- Lid of a motor's terminal box; opened by a fitter when the motor is changed.
- Datum: the middle of the box's rim, in mm.
- Rim 79 x 94 outside, with walls 3 thick.
- M5 threads at (34, -42.5) and (-34, 42.5) take hexagon flange screws with serrated heads, which must also earth the lid if it conducts.
- A soft gasket lies on the rim: 2 thick, 3 wide, passing inside the screws. It works at 1.3.
- On one long side the pad of the cable entry stands 1.8 proud of the wall, up to 2.1 below the rim.
- The terminals end 10 below the rim.
- Hosing, IP55, occasional knocks.
- 4,000 a year.

With two screws for a rim 94 mm long, the lid has to be stiff, and it must not crush its soft gasket. I die cast it in A380, holes included, so no machining is needed. The serrated screws bite through the paint and earth it.

A pad in each screwed corner reaches 1.3 mm below the gasket face and stops on the rim, so the gasket always ends at the same thickness. The metal under each screw head is 4.3 mm thick, in a notch that gives a socket room.

The top is 7.5 mm high with sloping sides. It is hollowed to 3 mm, and to 2 mm under a shallow groove along the middle. A skirt keeps a jet from the side off the gasket. It overlaps the box by only 1.7 mm, because the cable entry's pad begins at 2.1 mm.

The model, in build123d:

```python
"""Lid. z = 0 lies on the gasket."""

from math import copysign, radians, tan
from build123d import *

DRAFT, BLEND = 1.5, 0.6
CUT = Mode.SUBTRACT
BOX_W = 79
BOX_L = 94
BOX_WALL = 3
LID_SCREWS = [(34, -42.5), (-34, 42.5)]
LID_GAP = 1.3
LID_COLUMN = 4.7
LID_PAD_IN = 1.7
LID_SKIRT, LID_LEDGE, LID_H, LID_SLOPE, LID_SEAT, LID_NOTCH, LID_GROOVE = 3, 1, 7.5, 17, 3, 6.8, (28, 1)


def polygon(points, radius=0):
    with BuildSketch() as sketch:
        Polygon(*points, align=None)
        if radius:
            fillet(sketch.vertices(), radius)
    return sketch.sketch


def rectangle(x0, x1, y0, y1, radius=0):
    return polygon([(x0, y0), (x1, y0), (x1, y1), (x0, y1)], radius)


def drafted(sketch, z0, z1, angle=DRAFT, plane=Plane.XY, mode=Mode.ADD, blend=0):
    """Extrudes a sketch from z0 to z1 over a plane; it narrows toward z1, where blend rounds its edges."""
    for face in sketch.faces():
        solid = Solid.extrude(face, (0, 0, z1 - z0))
        if angle:
            solid = solid.draft(solid.faces().filter_by(Plane.XY, reverse=True), Plane.XY, angle if z1 > z0 else -angle)
        if blend:
            solid = solid.fillet(blend, solid.edges().group_by(Axis.Z)[-1 if z1 > z0 else 0])
        add(plane.offset(z0) * solid, mode=mode)


def revolved(points):
    return Solid.revolve(Face(Wire.make_polygon([(r, 0, z) for r, z in points])), 360, Axis.Z)


def turned(points, plane=Plane.XY, mode=Mode.ADD):
    """Revolves a half section of (radius, z) points about the plane's normal."""
    add(plane * revolved(points), mode=mode)


def round_boss(d, z0, z1, angle=DRAFT, plane=Plane.XY, mode=Mode.ADD):
    turned([(0, z0), (d / 2, z0), (d / 2 - abs(z1 - z0) * tan(radians(angle)), z1), (0, z1)], plane, mode)


def cored(d, z0, z1, angle=2, plane=Plane.XY):
    round_boss(d, z0, z1, angle, plane, CUT)


def box_outline(inset=0):
    return rectangle(-BOX_W / 2 + inset, BOX_W / 2 - inset, -BOX_L / 2 + inset, BOX_L / 2 - inset, max(3.5 - inset, 1.5))


def box_room(column=LID_COLUMN):
    """The inside of the terminal box, with a column in each screwed corner."""
    x, y = BOX_W / 2 - BOX_WALL, BOX_L / 2 - BOX_WALL
    cx, cy = LID_SCREWS[0][0] - column, -LID_SCREWS[0][1] - column
    return polygon([(-x, -y), (cx, -y), (cx, -cy), (x, -cy), (x, y), (-cx, y), (-cx, cy), (-x, cy)], 1.5)


with BuildPart() as lid:
    drafted(box_outline(-2.3), -LID_SKIRT, LID_LEDGE, 2)
    drafted(box_outline(-1.7), LID_LEDGE, LID_H, LID_SLOPE)
    fillet(lid.edges().group_by(Axis.Z)[-1], 1)
    drafted(rectangle(-LID_GROOVE[0] / 2, LID_GROOVE[0] / 2, -BOX_L, BOX_L), LID_H, LID_H - LID_GROOVE[1], 20, mode=CUT)
    for x, y in LID_SCREWS:
        sx, sy = x / abs(x), y / abs(y)
        drafted(rectangle(x - sx * LID_NOTCH, x + sx * 20, y - sy * LID_NOTCH, y + sy * 20, 3), LID_H, LID_SEAT, 8, mode=CUT, blend=BLEND)
    drafted(box_outline(-0.7), -LID_SKIRT, 0, 3, mode=CUT)
    drafted(box_room(LID_NOTCH + 1.5), 0, LID_H - 3, 10, mode=CUT, blend=BLEND)
    # the screws draw it down on a pad in each of their corners
    with BuildSketch() as pads:
        with Locations(*[(x + copysign(LID_NOTCH - LID_PAD_IN, x), y + copysign(LID_NOTCH - LID_PAD_IN, y)) for x, y in LID_SCREWS]):
            Rectangle(2 * LID_NOTCH, 2 * LID_NOTCH)
        add(box_outline(-1.5), mode=Mode.INTERSECT)
    drafted(pads.sketch, 0, -LID_GAP, 3)
    with Locations(*LID_SCREWS):
        cored(5.8, -LID_GAP, LID_SEAT, 2)

result = lid.part
```
